The carrier is the moving floor of a shaker: three crank pins lead it round a 3 mm circle at up to 1,500 rpm. Datum: platform centre, at the height where the bearings stand on the pins. The pins are at (0, -32) and (±44, 16), each in a 22 x 7 bearing with its underside at z 0. A heat sink stands on the carrier at z 9, with M4 screws at (±65.5, -10) and (±65.5, 28). Rotating weights reach up to z -5. A wire loop has to be tied down at (-30, -70). A 4 mm drain pipe, which moves with the platform, runs down past the carrier at (32.4, -35). The platform pulls sideways with 62 N in all, and its rocking and weight load one pin with up to 58 N. The carrier can reach 95 °C and the bearings must still sit tight. It has to lift off with its bearings. Every gram moved must be balanced elsewhere. 2,000 a year.

Low mass decides the material: in aluminium this plate weighs about 0.3 kg, in steel nearly 0.9.

It is 12 mm thick, from z -3 to 9, which stays 2 mm above the weights. A laser cuts the blank, with an arm at the front for the wire tie. The three seats and all threads are then milled from below in one set-up, since the seats' spacing must match the shafts.

Each seat opens downward. The bearing goes in against a 2 mm shoulder with a 19 mm hole, and a circlip in a 23 mm groove holds it. The hole also gives access to the pin's end from above. At the front seat the groove still has 6.5 mm of metal outside it.

Aluminium grows more than the bearing's steel: over 75 K a 22 mm seat opens by about 0.018 mm more. The seats are therefore 0.02 mm tight, which leaves a bearing of full size 0.002 mm of grip at 95 °C. But a 22 mm bearing may be 0.009 mm under size, and then the squeeze alone would leave it 0.007 mm loose when hot, and the circlip does not stop a ring from turning. So no seat may be milled over 21.98 mm, and the outer rings are pressed in with a bearing retaining compound rated for 120 °C or more. Its film covers π x 22 x 7 = 480 mm² of each ring. At a shear of only 1 MPa, far less than such compounds hold, that resists 480 N round the ring, while the whole load on a pin stays under 62 + 58 = 120 N. The compound goes on thinly, so that none creeps in among the balls, and a worn bearing may need heat to come out.

The part in OpenSCAD (millimetres):

```openscad
// Carrier. z = 0 is its underside, 3 mm below the datum at the bearings.

$fn = 96;
eps = 0.01;

CRANKS = [[0, -32], [-44, 16], [44, 16]];  // about the platform's centre
BASE_H = 35.5;
BIG = [8, 22, 7];  // bearings 608 and 626: bore, outside, width
SMALL = [6, 19, 6];
WARM_PRESS = 0.02;  // at least; the outer rings also go in with retaining compound, to hold at 95 C
SEAT_DEPTH = 10;
SEAT_LEAD = 0.5;
GROOVE_D = 23;  // groove for a circlip DIN 472 22
GROOVE_W = 1.1;
CARRIER_T = 12;
CARRIER_ARM = [-30, -70];
SINK = [120, 96];
SINK_FOOT = [11, 4];
SINK_SCREWS = [for (i = [-1, 1], y = [-10, 28]) [i * (SINK[0] + SINK_FOOT[0]) / 2, y]];
TIE_HOLES = [for (i = [-1, 1]) CARRIER_ARM + [i * 5, 0]];  // for the tie that holds the platform's wires

// For a 608 and its circlip, from z = 0 down.
module bearing_seat(press, through) {
    r = (BIG[1] - press) / 2;
    groove = BIG[2] - SEAT_DEPTH;
    rotate_extrude()
        polygon([
            [0, eps], [r + SEAT_LEAD + eps, eps], [r, -SEAT_LEAD],
            [r, groove + GROOVE_W], [GROOVE_D / 2, groove + GROOVE_W],
            [GROOVE_D / 2, groove], [r, groove],
            [r, -SEAT_DEPTH], [through / 2, -SEAT_DEPTH],
            [through / 2, -BASE_H], [0, -BASE_H]
        ]);
}

module carrier_outline() {
    x = CARRIER_ARM[0];
    y = CARRIER_ARM[1];
    half = SINK[0] / 2 + SINK_FOOT[0];
    // inner corners, then outer corners
    offset(r = -5) offset(delta = 5)
        offset(r = 5) offset(delta = -5)
            polygon([
                [-half, 35], [-half, -17], [x - 10, -30], [x - 10, y - 8],
                [x + 10, y - 8], [x + 10, -50], [14, -50], [36, -17],
                [half, -17], [half, 35]
            ]);
}

module carrier() {
    difference() {
        linear_extrude(CARRIER_T) carrier_outline();
        for (p = CRANKS)
            translate(p) rotate([180, 0, 0]) bearing_seat(WARM_PRESS, SMALL[1]);
        for (p = concat(SINK_SCREWS, TIE_HOLES))
            translate([p[0], p[1], -eps]) cylinder(r = 2, h = CARRIER_T + 2 * eps);
    }
}

carrier();
```
